Needed: the first bone of a robot finger, the same for every finger and thumb, 1,000 a year. It turns with a servo at the knuckle and carries the fingertip. Datum: the knuckle's axis, finger pointing down.

- Servo: nose 10 mm wide; its output hub is Ø10 and 10.2 mm long. Two Ø2 pins, 16 mm long, cross the hub, 2.7 mm above and below the axis, and drive the bone. Peak torque 1.2 N m.
- Fingertip: a tongue 10 mm wide with a 7 mm radius, 8.3 mm where it holds the link, turns on a Ø2 pin, 36 mm below and 3 mm toward the palm.
- A link 2 mm thick runs between servo and tip, from 7.5 mm on the palm side, 3.5 below, to 1.8 mm on the back side, 33.5 below. It needs free passage as the finger bends 75°.
- Neighbouring fingers are 19 mm apart.
- Hands knock against things, indoors.

The bone is a channel: two cheeks that hold the pins and a web across the back, open toward the palm so the link can move.

It is 17 mm wide, which leaves 2 mm to the next finger. The channel is 10.3 mm wide, just over the servo's hub, so each cheek is 3.35 mm thick. At 1.2 N m the two drive pins, 5.4 mm apart, carry 222 N each. The pins are 16 mm long, so they reach 2.85 mm into each cheek. Shared by two cheeks, that is 111 / (2 × 2.85) = 19 MPa on the holes, and 6061 takes it easily. The holes are 2.05 mm, so the pins can be bonded in.

The web is only about 13 mm long and 2 to 3.5 mm thick. Above and below it the channel is cut right through, to clear the servo's nose and the fingertip's tongue. The bone is milled because thin plastic cheeks would wear loose round 2 mm pins. The channel's corners have a 2.6 mm radius for the cutter.

The model, in CadQuery:

```python
"""Finger base."""

import math
import cadquery as cq

SERVO_HALF = 5
FINGER_MIDDLE = (-3, -36)
FINGER_HALF = 8.5
KNUCKLE_RADIUS, FINGER_RADIUS = 8, 7.5


def on_circle(center, radius, angle):
    return (center[0] + radius * math.cos(angle), center[1] + radius * math.sin(angle))


OUTPUT_PINS, BONDED_PIN = ((0, -2.7), (0, 2.7)), 2.05  # the 2 mm pins are set with retaining compound

# the side outline: two circles joined by their outer tangents
along = math.atan2(FINGER_MIDDLE[1], FINGER_MIDDLE[0])
spread = math.acos((KNUCKLE_RADIUS - FINGER_RADIUS) / math.hypot(*FINGER_MIDDLE))

bone = (
    cq.Workplane("XZ")
    .moveTo(*on_circle((0, 0), KNUCKLE_RADIUS, along + spread))
    .threePointArc(
        on_circle((0, 0), KNUCKLE_RADIUS, along + math.pi),
        on_circle((0, 0), KNUCKLE_RADIUS, along - spread),
    )
    .lineTo(*on_circle(FINGER_MIDDLE, FINGER_RADIUS, along - spread))
    .threePointArc(
        on_circle(FINGER_MIDDLE, FINGER_RADIUS, along),
        on_circle(FINGER_MIDDLE, FINGER_RADIUS, along + spread),
    )
    .close()
    .extrude(FINGER_HALF, both=True)
)

for low, high, back in ((-12, 12, 10), (-40, 0, 3.4), (-48, -25, 10)):
    pocket = (
        cq.Workplane("YZ", origin=(-12, 0, (low + high) / 2))
        .rect(2 * (SERVO_HALF + 0.15), high - low)
        .extrude(back + 12)
        .edges("|X")
        .fillet(2.6)
    )
    bone = bone.cut(pocket)

pins = (
    cq.Workplane("XZ")
    .pushPoints([*OUTPUT_PINS, FINGER_MIDDLE])
    .circle(BONDED_PIN / 2)
    .extrude(FINGER_HALF, both=True)
)

result = bone.cut(pins)
```
